Inside a 48 V busbar connector, this conductor takes 100 A from two spring leaves on the left and hands it to a cable pair that leaves to the right. Origin on the connector's axis, x right, y forward, z up, in mm.
- The body's slot takes it from behind: x −7.7 to −5.7, y −11.7 to −1, 19.6 high. It must stay put there until a cover goes on.
- The leaves lie on the face at x −5.7, 16.7 high, with two 2.6 holes at y −5.75, z ±3.75.
- The cable strands, 11.5 wide and 10 long, join a downward face at z 7.3, centred on y −19 and ending at x 21.5.
- The other pole's plate stands at x 5.7 to 7.7, up to z 5.7 behind y −10.5 and up to z 9.7 in front of it. Keep 1 mm away.
- Cable tug: 136 N. Aim for 5 A/mm² at most.
- 50,000 a year.

At 5 A/mm², 100 A needs 20 mm² everywhere. Copper 2 mm thick fits the slot, and the narrowest place, the neck behind the head, is 10.2 high: 20.4 mm², or 4.9 A/mm².

One bend with a 1.8 mm inside radius turns the upright web into a pad 13 wide, which runs across to the cables. It passes 1.6 above the other plate and 2 behind its head. A round relief of 1 mm radius separates the neck from the bend, so the head stays flat.

The head is 19.4 high, with a ramped tooth 0.25 high on each edge. In the 19.6 slot each tooth bites 0.15 and holds the plate until the cover is on. Two 2.6 holes take the rivets for the leaves.

A progressive die makes it from strip. It is then tumbled and silvered, with the weld area left bare.

The part in CadQuery (millimetres):

```python
"""Positive plate."""

import cadquery as cq

PLATE_T, PLATE_R, PLATE_X, PLATE_CORNER = 2, 1.8, 5.7, 1
HEAD_Y, HEAD_H, WEB_Z = (-10.5, -1), 19.4, 5.7
TOOTH = [(-2.5, 0), (-4.5, 0.25), (-5, 0.25), (-5.2, 0)]  # y, height: one on each edge of the head bites into the housing
PAD_W, PAD_Y, PAD_Z, PAD_END = 13, -19, 7.3, 21.5
RIVET_HOLE = 2.6
RIVET_PITCH = 7.5
RIVET_Y = sum(HEAD_Y) / 2

x, far = -(PLATE_X + PLATE_T / 2), -WEB_Z
front = PAD_Y + PAD_W / 2
relief = PAD_Z - PLATE_R  # the bend starts here
outer_r = PLATE_R + PLATE_T

# web and pad: a bent strip
strip = (
    cq.Workplane("XZ", origin=(0, PAD_Y, 0))
    .moveTo(x - PLATE_T / 2, far)
    .lineTo(x - PLATE_T / 2, relief)
    .tangentArcPoint((outer_r, outer_r))
    .lineTo(PAD_END, PAD_Z + PLATE_T)
    .lineTo(PAD_END, PAD_Z)
    .lineTo(x + PLATE_T / 2 + PLATE_R, PAD_Z)
    .tangentArcPoint((-PLATE_R, -PLATE_R))
    .lineTo(x + PLATE_T / 2, far)
    .close()
    .extrude(PAD_W / 2, both=True)
    .edges("|Z and >X")
    .fillet(PLATE_CORNER)
    .edges("|X and <Y and <Z")
    .fillet(PLATE_CORNER)
)

side_plane = cq.Workplane("YZ", origin=(x, 0, 0))

head = (
    side_plane.center(RIVET_Y, 0)
    .rect(HEAD_Y[1] - HEAD_Y[0], HEAD_H)
    .extrude(PLATE_T / 2, both=True)
    .edges("|X")
    .fillet(PLATE_CORNER)
)

teeth = (
    side_plane.polyline(
        [(y, HEAD_H / 2 + h) for y, h in TOOTH] + [(y, -HEAD_H / 2 - h) for y, h in reversed(TOOTH)]
    )
    .close()
    .extrude(PLATE_T / 2, both=True)
)

# neck between web and head, with a round relief below the bend
neck = (
    side_plane.moveTo(front, far)
    .lineTo(HEAD_Y[0] - PLATE_CORNER, far)
    .tangentArcPoint((PLATE_CORNER, -PLATE_CORNER))
    .lineTo(HEAD_Y[0], relief)
    .threePointArc(((front + HEAD_Y[0]) / 2, relief - (HEAD_Y[0] - front) / 2), (front, relief))
    .close()
    .extrude(PLATE_T / 2, both=True)
)

rivet_holes = (
    side_plane.center(RIVET_Y, 0)
    .rarray(1, RIVET_PITCH, 1, 2)
    .circle(RIVET_HOLE / 2)
    .extrude(PLATE_T, both=True)
)

result = head.union(teeth).union(neck).union(strip).cut(rivet_holes)
```
